Two stops under the upper shoe of a strip-fed stamping die meet two on the lower shoe at the bottom of the stroke, and so fix how deep the punches enter the die. The shoes' facing surfaces must then stand 156 mm apart; the lower stop, on the same axis, is 70 mm high with a flat end 40 mm across, and the upper shoe, of mild steel that yields at 235 MPa, has a 13.5 mm hole on that axis with 35 mm of metal under its counterbore. A circle of 90 mm is free round the axis, each stop must bear 138 kN (half the tool's 276 kN) if the ram is set low, sharpening will take up to 2 mm off the stops' joint height, and 40 are needed a year.

The height follows from the gap: 156 - 70 = 86 mm. Forty plain round pieces a year are turned from C45 bar, and the two of a tool are matched in length so that both touch together.

The soft shoe sets the diameter. A 42 mm bar with 1 mm chamfers bears on a 40 mm face, less the shoe's 13.5 mm hole: 138,000 N / 1,114 mm² = 124 MPa, about half of what the shoe stands. A 30 mm bar would press with 292 MPa and sink in.

One M12 screw through the shoe holds the stop, as the working load only pushes it home. The thread is 28 mm deep in a 31.5 mm blind hole; a 50 mm screw fills 15 mm of it. The free end has no hole, so it can be ground to length. After a sharpening the lower stops are shortened instead, as the top plate covers these screws. The barrel is painted orange, but the ends stay bare because paint there would change the height.

The model, in build123d:

```python
"""Upper stop, drawn upside down: z = 0 is the tapped end, which bears on the upper shoe."""

from build123d import *

PITCH = {8: 1.25, 10: 1.5, 12: 1.75, 16: 2, 20: 2.5}
CORE = {8: 6.8, 10: 8.5, 12: 10.2, 16: 14, 20: 17.5}
THREAD = {8: 18, 10: 25, 12: 28, 16: 38, 20: 35}  # depth of full thread
RUNOUT = 2  # pitches of drilled hole under a blind thread
EDGE = 1
SHOE_T = 49
PARALLEL_H = 39
STOP_D = 42
LOWER_STOP_H = 70
STOP_GAP = 4
BACKING_T = 14
DIE_T = 29
DIE_GAP = 21
STRIPPER_T = 34
STRIPPER_GAP = 19
HOLDER_T = 29
Z_LOWER_SHOE = PARALLEL_H
Z_DIE_BACKING = Z_LOWER_SHOE + SHOE_T
Z_DIE = Z_DIE_BACKING + BACKING_T
Z_GUIDE = Z_DIE + DIE_T
Z_STRIPPER = Z_GUIDE + DIE_GAP
Z_HOLDER = Z_STRIPPER + STRIPPER_T + STRIPPER_GAP
Z_PUNCH_BACKING = Z_HOLDER + HOLDER_T
Z_UPPER_SHOE = Z_PUNCH_BACKING + BACKING_T
UPPER_STOP_H = Z_UPPER_SHOE - Z_DIE_BACKING - LOWER_STOP_H - STOP_GAP


def on_face(places, z):
    """Places on the underside (z = 0), or on the top face at z."""
    return Locations(*[Location((x, y, z), (0 if z else 180, 0, 0)) for x, y in places])


def holes(places, d, z=0, depth=None):
    with on_face(places, z):
        Hole(d / 2, depth)


def tapped(places, m, z=0, blind=False, depth=None):
    holes(places, CORE[m], z, THREAD[m] + RUNOUT * PITCH[m] if blind else None)
    holes(places, m, z, depth or THREAD[m])


def turned(profile, bore=0):
    """Revolves a profile of (diameter, z), listed from the bottom up, about z."""
    with BuildSketch(Plane.XZ) as section:
        Polygon((bore / 2, profile[0][1]), *[(d / 2, z) for d, z in profile], (bore / 2, profile[-1][1]), align=None)
    revolve(section.sketch, axis=Axis.Z)


def rod(d, length, edge=EDGE):
    return [(d - 2 * edge, 0), (d, edge), (d, length - edge), (d - 2 * edge, length)]


UPPER_STOP = rod(STOP_D, UPPER_STOP_H)

with BuildPart() as stop:
    turned(UPPER_STOP)
    tapped([(0, 0)], 12, blind=True)

result = stop.part
```
